Grips one pin of an appliance's plug and feeds it 16 A. Two per adapter, 600,000 a year.

Datum: pin axis, and the part's seat, with z toward the plug; x along the line of the two pins; mm.

- Pins: 4.8 diameter, also 4.0 on light plugs; ends reach z 6. Both must be held, each 4.0 pin with 2 N or more. The whole plug must come out with 54 N at most, of which the earth clips take up to 10 N.
- Pocket: walls 3.7 either side in y, 1.2 thick; free to 5.0 and 4.65 in x; closed at z 14.4 except for a 5.5 pin hole.
- Notches through both y walls, 5.1 wide at the seat, open toward −z. Ribs behind them take the push.
- The part should shift 0.35 each way in x to find the pin.
- A 1.5 mm² wire is soldered on outside the pocket, on the −y side.
- It must stay springy for years, warm from the current.

A clip with two leaves centres itself on the pin and balances its own forces. It is stamped in a progressive die from phosphor bronze strip, 0.6 thick, with inside bends of 1.2.

The leaves are 7 wide and stand 2.7 apart at their throat, 11.5 above the seat, so the pin's end passes well beyond it. With the base's flex, one leaf gives 13,860 / (468 + 502) = 14 N/mm. That is 9 N on a 4.0 pin and 15 N on a 4.8 pin.

At friction 0.3 a 4.0 pin is held with 5.4 N. At 0.45 two 4.8 pins need 4 × 15 × 0.45 = 27 N, well within the limit. Stress reaches 400 MPa; half-hard brass would yield, but spring-temper bronze stands about 550.

The mouths flare to lead the pin in. Ears 4.4 wide lie in the 5.1 notches and give the 0.35 float. One ear runs on as a tail to 9.6, with a 1.8 hole for the wire.

CAD program (FreeCAD, mm):

```python
"""Socket contact."""

import FreeCAD as App
import Part
from FreeCAD import Vector

TIP_R = 0.8
CONTACT_T = 0.6
CONTACT_W = 7
CONTACT_R = 1.2
LEAF = [(4, CONTACT_T / 2), (4, 4), (1.5, 11.7), (2.8, 13.9)]
EAR_W, EAR_L, TAIL_L, WIRE_HOLE, WIRE_Y = 4.4, 5.5, 9.6, 1.8, -7.6


def both_sides(half):
    return [(-a, b) for a, b in reversed(half)] + half


def offset_line(line, distance):
    """The line moved to its left by a distance, with sharp corners."""
    points = [Vector(x, 0, z) for x, z in line]
    normals = [Vector(a.z - b.z, 0, b.x - a.x).normalize() for a, b in zip(points, points[1:])]
    return [
        p + (m + n) * (distance / (1 + m.dot(n)))
        for p, m, n in zip(points, normals[:1] + normals, normals + normals[-1:])
    ]


def round_bends(part, corners, radius):
    edges = [
        e for e in part.Edges
        if any(e.CenterOfMass.distanceToPoint(c) < 0.001 for c in corners)
    ]
    return part.makeFillet(radius, edges)


line = both_sides(LEAF)
left = offset_line(line, CONTACT_T / 2)
right = offset_line(line, -CONTACT_T / 2)

profile = Part.Face(Part.makePolygon(left + right[::-1] + left[:1]))
profile.translate(Vector(0, -CONTACT_W / 2, 0))
contact = profile.extrude(Vector(0, CONTACT_W, 0))

# The leaves bend inwards at the base and outwards at the mouth
contact = round_bends(contact, left[2:6] + [right[1], right[6]], CONTACT_R)
contact = round_bends(contact, right[2:6] + [left[1], left[6]], CONTACT_R + CONTACT_T)

# The edges that run through the thickness at the highest ends of the strip
tips = [
    e for e in contact.Edges
    if abs(e.Length - CONTACT_T) < 0.001 and e.CenterOfMass.z > LEAF[-2][1]
]
contact = contact.makeFillet(TIP_R, tips)

ear = Part.makeBox(EAR_W, EAR_L + TAIL_L, CONTACT_T, Vector(-EAR_W / 2, -TAIL_L, 0))
ear = ear.cut(Part.makeCylinder(WIRE_HOLE / 2, CONTACT_T, Vector(0, WIRE_Y, 0)))

result = contact.fuse(ear).removeSplitter()
Part.show(result)
```
